Here is a small part with a hard job. A brake shoe moves up and down over an anvil plate, guided by two upright pins that stand in the anvil. You are designing the pin.

The anvil is 15 mm thick with a 16.00 mm hole, and its underside must stay flush. The shoe has a bronze bush for each pin, 16.05 mm in bore and 40 mm long. Measured from the anvil's top, the bush spans 10.6 to 50.6 mm with the brake open, and sits 4 mm lower with it closed. The shoe must slide freely and never leave the pin.

The cylinder pushes off-centre, so each pin takes up to 57 N m of bending where it leaves the anvil. Expect brake dust and no regular greasing. 80 a year.

Bending at the root decides the material. A 15.9 mm pin has a section modulus of 395 mm³, so 57 N m gives about 145 MPa. C45 carries that with a safety factor above two, and it wears better against bronze than mild steel does.

The pin is turned from bar in one setting. The lower 15 mm is 16.04 mm in diameter and presses into the anvil, so no head or nut stands out below. Over the next 2 mm it tapers to 15.9 mm, which leaves 0.15 mm of play in the bush. The taper avoids a sharp step at the most loaded place.

Overall it is 70 mm long, so 55 mm stands above the anvil. That is 4.4 mm beyond the open bush, which therefore always bears on its full length. Both ends have a 0.5 mm chamfer, one to start the press fit and one to lead into the bush.

The part in CadQuery (millimetres):

```python
"""Shoe pin. Pressed into the anvil. Its journal has play for the shoe to slide on two of them.
z = 0 is its lower end, flush with the anvil's underside; the anvil's top is at z = 15."""

import cadquery as cq

ANVIL_T = 15
SHOE_PIN_D = 16
SHOE_PIN_L = 70

seat, journal, edge = (SHOE_PIN_D + 0.04) / 2, (SHOE_PIN_D - 0.1) / 2, 0.5
pin = (
    cq.Workplane("XZ")
    .polyline([(0, 0), (seat - edge, 0), (seat, edge), (seat, ANVIL_T), (journal, ANVIL_T + 2), (journal, SHOE_PIN_L - edge),
               (journal - edge, SHOE_PIN_L), (0, SHOE_PIN_L)])
    .close()
    .revolve(360, (0, 0), (0, 1))
)

result = pin
```
